Two motor leads, 10 and 7 mm thick, lie in a groove in the back of a turning steel cheek. The groove is 22 wide and 12 deep and runs outward from the tilt axis; a 20 mm thick ring on the cheek reaches out to radius 186, with a 22 mm gap over the groove for the leads, and the groove leaves the cheek's edge at 550. This part keeps the leads in the groove between those two. Four M4 threads, 12 deep, stand at radii 215 and 505, 19 mm either side of the groove's middle. As the cheek turns, the end of a pinion on the fixed column passes 10 mm from its face at radii of 205 to 259, so part and fasteners must stay below that. Dusty air; 60 a year.

Height is what counts here, because the pinion's end passes only 10 mm away. A flat strip of 2 mm sheet with M4 cap screws, whose heads are 4 high, stands 6 mm proud and leaves 4 mm. The leads lie fully inside the 12 mm groove, so the strip needs no bulge.

It runs from radius 200 to 520. That clears the ring by 14 mm and stops 30 mm short of the cheek's edge, where the leads bend away. At 50 mm wide it laps the groove by 14 on each side, enough for the 4.5 mm screw holes.

The load is only the leads' own springiness, so plain S235 will do. It is laser-cut with its holes, given 4 mm corners and zinc-plated against rust.

The part in FreeCAD (millimetres):

```python
"""Lead cover."""

import FreeCAD as App
import Part
from FreeCAD import Vector

CLEAR = {3: 3.4, 4: 4.5, 5: 5.5, 6: 6.6, 8: 9, 10: 11, 12: 13.5, 16: 17.5}
SHEET = 2
LEAD_COVER_R = (200, 520)
LEAD_COVER_W = 50


def corners(span_x, span_y, at=(0, 0)):
    return [(at[0] + i * span_x / 2, at[1] + j * span_y / 2) for i in (-1, 1) for j in (-1, 1)]


def drill(shape, d, z0, z1, points):
    return shape.cut([Part.makeCylinder(d / 2, z1 - z0, Vector(x, y, z0)) for x, y in points])


def slab(width, height, z0, z1, r, at=(0, 0)):
    box = Part.makeBox(width, height, z1 - z0, Vector(at[0] - width / 2, at[1] - height / 2, z0))
    upright = [e for e in box.Edges if e.BoundBox.ZLength > (z1 - z0) / 2]
    return box.makeFillet(r, upright)


LEAD_COVER_SCREWS = corners(LEAD_COVER_R[1] - LEAD_COVER_R[0] - 30, LEAD_COVER_W - 12, (sum(LEAD_COVER_R) / 2, 0))

cover = slab(LEAD_COVER_R[1] - LEAD_COVER_R[0], LEAD_COVER_W, 0, SHEET, 4, (sum(LEAD_COVER_R) / 2, 0))
cover = drill(cover, CLEAR[4], 0, SHEET, LEAD_COVER_SCREWS)

result = cover
Part.show(result)
```
